- 400 a year are needed.
- The piece closes a split bearing round the rocking lift shaft of a pallet truck, so that the shaft can be laid in sideways.
- Datum: the shaft's axis. The split plane passes through it.
- It holds one half of a plain bearing shell, 42 mm outside diameter and 20 mm long.
- The fixed half of the housing is 25 mm wide along the shaft and 82 mm high. It has two M10 threads, 18 mm deep, 31 mm above and below the axis, square to the split plane.
- Load: about 20 kN, pulling the shaft straight away from the fixed half and into this piece.
- Levers on the shaft leave 19 mm of room to one side of the bearing's centre, and the end of a pin through them, which swings past this piece, leaves 14 mm.
- On this piece's side a wall, parallel to the split plane, stands 44 mm from the axis.
- Indoor, dry; the shaft rocks 44°.

The whole 20 kN bends this piece between its two screws, so its depth behind the shell matters most. The back stands 38 mm from the axis, which leaves 17 mm of steel behind the 42 mm bore. Bending there is 10 kN × 20.5 mm over 25 × 17²/6 mm³, about 170 MPa, roughly half of S355's yield.

Beside the bore the back steps down to 25 mm, where the screw heads sit. M10 × 40 screws then reach 15 mm into the housing, and each carries 10 kN.

The profile is laser cut from 25 mm plate, as wide as the fixed half. The two 10.5 mm screw holes are drilled in a jig, square to the cut. The shell's seat is bored, because a laser edge is too rough and tapered to back a thin shell. Zinc plating protects it.

The part in CadQuery (millimetres):

```python
"""Bearing cap."""

import cadquery as cq

SADDLE_T = 25
SHELL_D = 42

SADDLE_HALF, SADDLE_BOLT_Z, CAP_GRIP, CAP_BACK = 41, 31, 25, 38

half = [(0, SADDLE_HALF), (-CAP_GRIP, SADDLE_HALF), (-CAP_GRIP, 21), (-CAP_BACK, 13)]
seat = cq.Workplane("YZ").circle(SHELL_D / 2).extrude(SADDLE_T / 2, both=True)

cap = (
    cq.Workplane("YZ")
    .polyline([*half, *[(y, -z) for y, z in reversed(half)]])
    .close()
    .extrude(SADDLE_T / 2, both=True)
)

# Corners of the back, then the corners where it meets the bolt flanges
cap = cap.faces("<Y").edges("|X").fillet(6)
cap = cap.edges(
    cq.selectors.BoxSelector((-1, -CAP_GRIP - 1, -22), (1, -CAP_GRIP + 1, 22))
).fillet(2)

cap = cap.cut(seat)

# Bolt holes
cap = (
    cap.copyWorkplane(cq.Workplane("XZ", origin=(0, -CAP_GRIP, 0)))
    .pushPoints([(0, s * SADDLE_BOLT_Z) for s in (1, -1)])
    .hole(10.5)
)

result = cap
```
